Tools are bolted to a robot's last axis here, on a face to ISO 9409-1-40-4-M6: a 50 mm pilot, a 25 mm recess, four M6 threads on a 40 mm circle at 45° and a 6 mm dowel at 0°. The flange mounts on a strain wave reducer. From the face of its output hub, which is 46 mm across, the reducer offers a 10 mm centring bore 4 mm deep, eight M3 threads on an 18 mm circle, the first at 22.5°, and a hole for a 4 mm pin on a 34 mm circle at 180°. The reducer's fixed ring is 64 mm across and ends 1 mm behind that face. A notch in the housing, at 72 mm diameter and 90°, marks the axis's zero, and the flange needs its counterpart. It carries 6 kg, with 23 N m of twist at peak, near weld spatter. We make 60 a year.

Tools come and go on these threads, so I make the flange of C45 steel, turned, drilled, milled at the notch and blackened.

It is 14 mm thick, and the M6 threads run right through. The 25 mm recess is 10 mm deep: the M3 heads take 3 mm of it, and 7 mm stay free for a tool's spigot. That leaves a 4 mm floor under the heads. With about 4 kN in each screw, friction holds 8 × 4,000 × 0.15 × 0.009 = 43 N m, against 23. A 10 mm boss behind centres the flange, and a 4 mm pin fixes its angle, so the tool dowel returns to the same place after a repair.

A rim 72 mm across and 4.5 mm thick reaches out past the reducer's ring and carries the zero notch to where a key can lie in both notches. In front of it the body steps down to the 50 mm pilot.

CAD program (build123d, mm):

```python
"""Tool flange."""

from types import SimpleNamespace as Sizes
from build123d import *

CLEARANCE = {3: 3.4, 4: 4.5, 5: 5.5, 6: 6.6, 8: 9, 10: 11, 12: 13.5, 16: 17.5, 20: 22}
PRESS = 0.02
LEAD_IN = 0.5
CLOCK_PIN, CLOCK_PIN_LONG = 4, 10  # sets the angle of a piloted flange
MARK, MARK_DEPTH, MARK_LONG = 3, 2, 5  # at an axis's zero, a 3 mm key lies in the notches of both its links
SERVO_FLAT = Sizes(side=60, corner=79, flange=6, pilot=(50, 3), circle=70, bolt=4, shaft=8, shoulder=4, tip=20, key=3, end=3, stator=34, brake=22, encoder=22, sockets=(22, 3.2), plugs=())
TWIST = Sizes(d=64, circle=56, bolt=3, cup=43, hub=46, spigot=0, pilot=10, out_circle=18, out_bolt=3, pin_circle=34, floor=10, servo=SERVO_FLAT, ratio=50)
TOOL_D, TOOL_THICK, TOOL_RECESS, TOOL_CIRCLE = 50, 14, (25, 10), 40  # ISO 9409-1-40-4-M6, with 7 of the recess free over the screw heads
TOOL_RIM = (72, 4.5)  # brings the twist's notch out past the reducer
DOWN = (Align.CENTER, Align.CENTER, Align.MAX)
FLIP = Rot(180, 0, 0)


def spaced(count, first=0):
    return [first + 360 * k / count for k in range(count)]


def ring(circle, angles, z=0, turn=Location()):
    """Places on a bolt circle. The z axis of every place points out of the metal."""
    return [Rot(0, 0, a) * Pos(circle / 2, 0, z) * turn for a in angles]


def lifted(places, by):
    return [place * Pos(0, 0, by) for place in places]


def holes(places, d, depth):
    with Locations(*places):
        Cylinder(d / 2, depth, align=DOWN, mode=Mode.SUBTRACT)


def reamed(places, d, depth):
    """Blind dowel holes, with the drill a millimetre deeper."""
    holes(places, d, depth)
    holes(places, round(d) - 0.2, depth + 1)


def outline(points):
    """The (radius, z) corners of a profile given as (diameter, z) or (diameter, z, chamfer)."""
    flat, out = [Vector(p[0] / 2, p[1]) for p in points], []
    for k, (point, here) in enumerate(zip(points, flat)):
        beside = (flat[k - 1], flat[(k + 1) % len(flat)])
        out += [here + (other - here).normalized() * point[2] for other in beside] if len(point) > 2 else [here]
    return [(round(p.X, 4), round(p.Y, 4)) for p in out]


def polygon(points):
    with BuildLine() as line:
        Polyline(*points, close=True)
    face = Face(line.wire())
    return face if face.normal_at().Z > 0 else -face


def turn(points, mode=Mode.ADD):
    revolve(Plane.XZ * polygon(outline(points)), Axis.Z, mode=mode)


def zero_mark(mark):
    with BuildSketch(Plane(mark.place)) as slot:
        SlotCenterPoint((mark.long / 2, 0), (0, 0), MARK)
    extrude(slot.sketch, amount=-mark.deep, mode=Mode.SUBTRACT)


def rim_mark(face, d, angle, deep=MARK_LONG):
    """A notch in a rim, from the face beside it."""
    return Sizes(place=face * Rot(0, 0, angle) * Pos(d / 2 - MARK_DEPTH + MARK / 2, 0), long=MARK, deep=deep)


TOOL_SCREWS = ring(TOOL_CIRCLE, spaced(4, 45))
TOOL_DOWEL = ring(TOOL_CIRCLE, [0])


def wave_output(unit, z):
    return ring(unit.out_circle, spaced(8, 22.5), z)


def wave_pin(unit, z):
    return ring(unit.pin_circle, [180], z)[0]


TOOL_MARK = rim_mark(FLIP, TOOL_RIM[0], -90)
TOOL_FLANGE = [(0, -3), (TWIST.pilot - 0.02, -3, LEAD_IN), (TWIST.pilot - 0.02, 0), (TOOL_RIM[0], 0, LEAD_IN), (*TOOL_RIM, LEAD_IN), (TOOL_D - 0.02, TOOL_RIM[1]), (TOOL_D - 0.02, TOOL_THICK, LEAD_IN),
               (TOOL_RECESS[0], TOOL_THICK, LEAD_IN), (TOOL_RECESS[0], TOOL_THICK - TOOL_RECESS[1]), (0, TOOL_THICK - TOOL_RECESS[1])]

with BuildPart() as flange:
    turn(TOOL_FLANGE)
    holes(wave_output(TWIST, TOOL_THICK - TOOL_RECESS[1]), CLEARANCE[3], TOOL_THICK)
    holes(lifted(TOOL_SCREWS, TOOL_THICK), 6, TOOL_THICK)
    reamed(lifted(TOOL_DOWEL, TOOL_THICK), 6, 6)
    reamed([wave_pin(TWIST, 0) * FLIP], CLOCK_PIN - PRESS, CLOCK_PIN_LONG / 2)
    zero_mark(TOOL_MARK)

result = flange.part
```
